Two wrist axes of a robot each have a reduction gear on a slim steel shaft. Along that shaft, from its 15 mm shoulder, the seat is 11 mm in diameter and 11.5 mm long, with a 4 mm wide key that stands 1.5 mm proud; an M4 screw and a 16 mm washer close its end. A fixed bearing nut, 36 mm across with a 26 mm hole, ends level with the shoulder. The driving pinion has 18 teeth of module 0.8 from 4 to 13 mm, at a centre distance of 22.4 mm. The housing leaves a round room of 37 mm. Peak torque is 1.6 N·m, reversing, at up to 4,700 rpm in oil. The gear must come off, to reach the nut. Make 2,000 a year.

The centre distance asks for 38 teeth, 32 mm over the tips, which leaves 2.5 mm all round in the room. They are 8 mm long, from 4 to 12 mm, so the pinion overlaps their outer end by 1 mm. Force on a tooth is 1.6/0.0152 = 105 N, about 43 MPa at its root. Hobbed and case-hardened 16MnCr5 gives the wear life.

A 20 mm hub, 4 mm long, holds the teeth clear of the fixed nut and bears on the shaft's shoulder. The front face stands 0.5 mm past the shaft's end, so the washer clamps the wheel.

Because the gear must come off, I use a key and a slide fit of 11.02 mm, not a press fit. The key carries 1.6/0.0055 = 290 N.

CAD program (FreeCAD, mm):

```python
"""Wrist wheel. z runs along the shaft toward its end; the shaft's shoulder, from which the brief measures, is at z = 130."""

import math

import FreeCAD as App
import Part
from FreeCAD import Vector


def turned(profile):
    """A revolve about z through corners (diameter, height)."""
    points = [Vector(d / 2, 0, z) for d, z in profile]
    face = Part.Face(Part.makePolygon(points + points[:1]))
    return face.revolve(Vector(0, 0, 0), Vector(0, 0, 1), 360)


def keyway(shaft, z0, z1):
    """The way of a DIN 6885 key in the hub."""
    width, proud = KEYS[shaft]
    width += KEY_PLAY
    return Part.makeBox(shaft / 2 + proud + KEY_ROOM, width, z1 - z0, Vector(0, -width / 2, z0))


KEYS = {11: (4, 1.5), 19: (6, 2.5), 28: (8, 3)}
KEY_PLAY, KEY_ROOM = 0.07, 0.3  # across an h9 key in a D10 way, and over its back
PRESSURE_ANGLE = 20
HOBBED = 0.06


def involute(angle):
    return math.tan(angle) - angle


def flank(module, teeth, thinned):
    """(radius, half angle) up one involute flank, from the root."""
    pitch = module * teeth / 2
    base, root = pitch * math.cos(math.radians(PRESSURE_ANGLE)), pitch - 1.25 * module
    half = (math.pi / 2 - thinned) / teeth + involute(math.radians(PRESSURE_ANGLE))
    radii = [base + (pitch + module - base) * (k / 5) ** 1.4 for k in range(6)]
    return [(root, half)] + [(r, half - involute(math.acos(base / r))) for r in radii]


def spline(points):
    curve = Part.BSplineCurve()
    curve.interpolate(points)
    return curve.toShape()


def gear_outline(module, teeth, z, thinned):
    side, edges = flank(module, teeth, thinned), []
    for k in range(teeth):
        def at(r, angle):
            angle += 2 * math.pi * k / teeth
            return Vector(r * math.cos(angle), r * math.sin(angle), z)

        up = [at(r, -a) for r, a in side]
        down = [at(r, a) for r, a in reversed(side)]
        root, half = side[0]
        edges += [
            Part.LineSegment(up[0], up[1]).toShape(),
            spline(up[1:]),
            Part.Arc(up[-1], at(side[-1][0], 0), down[0]).toShape(),
            spline(down[:-1]),
            Part.LineSegment(down[-2], down[-1]).toShape(),
            Part.LineSegment(down[-1], at(root, 2 * math.pi / teeth - half)).toShape(),
        ]
    return Part.Face(Part.Wire(edges))


# teeth from z0 to z1, and a hub that reaches back to hub_at, with a keyway
module, teeth = 0.8, 38
z0, z1 = 134, 142
bore = 11.02  # the screw in the shaft's end frees it, to reach the bearing nut behind it
hub, hub_at = 20, 130

wheel = gear_outline(module, teeth, z0, HOBBED).extrude(Vector(0, 0, z1 - z0))
wheel = wheel.fuse(Part.makeCylinder(hub / 2, z0 - hub_at, Vector(0, 0, hub_at))).removeSplitter()
wheel = wheel.cut(turned([
    (0, hub_at),
    (bore + 0.8, hub_at),
    (bore, hub_at + 0.4),
    (bore, z1 - 0.4),
    (bore + 0.8, z1),
    (0, z1),
]))
wheel = wheel.cut(keyway(round(bore), hub_at, z1))

result = wheel.removeSplitter()
Part.show(result)
```
